A switchgear drawer weighing up to 45 kg runs out on two rails. Each rail is carried by ball bearings on the frame's side plates, and this part holds one bearing.

Distances run inboard from the side plate's inner face.
- Side plate: 2.5 mm steel with a 7 mm hole.
- Bearing 6801: bore 12, outside 21, width 5 mm; inner ring 14.9 mm outside. Its inboard face lies at 5.7 mm.
- A rail latch, 2.5 mm thick, hooks behind a 6 mm round peg on the same axis, between 7.4 and 9.9 mm.
- Load: 600 N across the axis, at the bearing's middle.
- Outside the plate, 3 mm are free.
- It must never work loose; indoor air.
- 12,000 a year.

Everything lies on one axis, so this is a single turned piece: peg, collar, bearing seat and shank. The 12.01 mm seat grips the bearing's bore lightly. A collar of 14 mm stops the inner ring and stays clear of the turning outer one. The seat runs on to the plate and forms the shoulder there, which leaves 0.7 mm between bearing and plate.

The 7 mm shank is the weak section: 600 N at 3.2 mm is 1.9 Nm, or 57 MPa. A nut could loosen and would stand further out. Instead the plain tail is spun over outside the plate into a head 9 mm across and 0.8 mm high, which is why I choose soft C10C. Zinc protects it. The 6 mm peg ends at 9.9 mm, level with the latch.

The part in build123d (millimetres):

```python
"""Wheel stud."""

import math
from functools import cache
from build123d import *

FRAME_X = 160
FRAME_T = 2.5
WALL_X = FRAME_X - FRAME_T
RAIL_X = (151.8, 155.8)
WHEEL_BORE = 12
WHEEL_SHANK, LATCH_PEG_D = 7, 6  # the ends of their studs
RAIL_LATCH_X = (147.6, 150.1)


def outline(*corners):
    """A polygon; a corner's third number is its radius."""
    points = [c[:2] for c in corners]
    if sum(a[0] * b[1] - a[1] * b[0] for a, b in zip(points, points[1:] + points[:1])) < 0:
        points.reverse()
    with BuildSketch() as sketch:
        Polygon(*points, align=None)
        for corner in corners:
            if len(corner) > 2:
                fillet(sketch.vertices().sort_by_distance((*corner[:2], 0))[0], corner[2])
    return sketch.sketch


def spindle(axis, start, *steps, edge=0.4):
    """A turned body: each step is a diameter and where it ends; both ends are chamfered."""
    points, at = [], start
    for diameter, end in steps:
        points += [(at, diameter / 2), (end, diameter / 2)]
        at = end
    lead, first, last = math.copysign(edge, at - start), points[0][1], points[-1][1]
    section = outline((start, 0), (start, first - edge), (start + lead, first), *points[1:-1], (at - lead, last), (at, last - edge), (at, 0))
    plane, about = {"x": (Plane.XY, Axis.X), "y": (Plane.YZ, Axis.Y), "z": (Plane.ZX, Axis.Z)}[axis]
    revolve(plane * section, about)


def wheel_stud(spun):
    head, high, seat = 9, 0.8, RAIL_X[0] - WALL_X
    tail = [(WHEEL_SHANK, FRAME_T), (head, FRAME_T + high)] if spun else [(WHEEL_SHANK, FRAME_T + round(high * (head / WHEEL_SHANK) ** 2, 1))]
    with BuildPart() as stud:  # x = 0 on the side plate's inner face
        spindle("x", RAIL_LATCH_X[0] - WALL_X, (LATCH_PEG_D, seat - 1.4), (14, seat), (WHEEL_BORE + 0.01, 0), *tail)
    return stud.part


@cache
def make_wheel_stud():
    return wheel_stud(spun=True)


result = make_wheel_stud()
```
